Please design the fixed anchor for a gas spring that carries the weight of a cart's arm.

It stands square on the inner face of a 3 mm steel plate, and all distances are from that face. The spring pushes with 200 N, parallel to the plate, and its eye is centred 44 mm out. Eye and nylon spacer take the last 6 mm on your side. The eye turns on a 6 mm shoulder screw with an M5 thread 9 mm long, which goes into your part. From behind the plate comes one M8 x 16 screw through a 9 mm hole.

The spring swings a little each time the arm is moved. Nobody reaches this place once the cart is closed, so it must neither rust nor work loose. 40 are needed a year.

One screw must hold a sideways load, so the foot needs width. The moment at the plate is 200 N x 44 mm = 8.8 N m. With a post 20 mm across, it would tilt about an edge 10 mm from the axis, so 0.9 kN in the M8 screw keeps it seated, far less than that screw gives when tightened. Bending across the M8 hole is about 12 MPa.

The length follows from the eye: 44 - 6 = 38 mm. I turn it from 303 stainless, which cuts freely and needs only passivating. Both ends are faced, chamfered 0.5 mm and tapped on the axis.

The M5 thread is 11 mm deep for the 9 mm screw, the M8 thread 15 mm for the 13 mm that comes through the plate. With their drill points, the two holes end about 2.5 mm apart. Both screws go in with threadlocker, because the swinging eye could otherwise work them loose.

The part in CadQuery (millimetres):

```python
"""Strut post. Its end at the spring's eye lies at z = 0, and the plate's inner face at z = 38. SPINE_IN (that face) and STRUT_Y (the eye) are measured from the cart's middle."""

import math
import cadquery as cq

PITCH = {2.5: 0.45, 3: 0.5, 4: 0.7, 5: 0.8, 6: 1, 8: 1.25, 10: 1.5, 12: 1.75}


def tan(degrees):
    return math.tan(math.radians(degrees))


SPINE_IN = 60
POST_THREAD = 15
STRUT_THREAD = 11
STRUT_Y = 16


def turned(*profile):
    """A solid of revolution about z, from (radius, z) corners."""
    return cq.Workplane("XZ").polyline(profile).close().revolve(360, (0, 0, 0), (0, 1, 0))


def tapped(d, deep):
    """A blind coarse thread down from z = 0, drilled three pitches deeper."""
    core, floor = round(d - PITCH[d] + 0.001, 1) / 2, deep + 3 * PITCH[d]
    return turned((0, 0), (d / 2, 0), (d / 2, -deep), (core, -deep), (core, -floor), (0, -floor - core / tan(59)))


d = 20
long = SPINE_IN - STRUT_Y - 6
thread = (5, 8)
deep = (STRUT_THREAD, POST_THREAD)

result = (
    cq.Workplane("XY")
    .circle(d / 2)
    .extrude(long)
    .edges("%CIRCLE")
    .chamfer(0.5)
    .cut(tapped(thread[0], deep[0]).rotate((0, 0, 0), (1, 0, 0), 180))
    .cut(tapped(thread[1], deep[1]).translate((0, 0, long)))
)
```
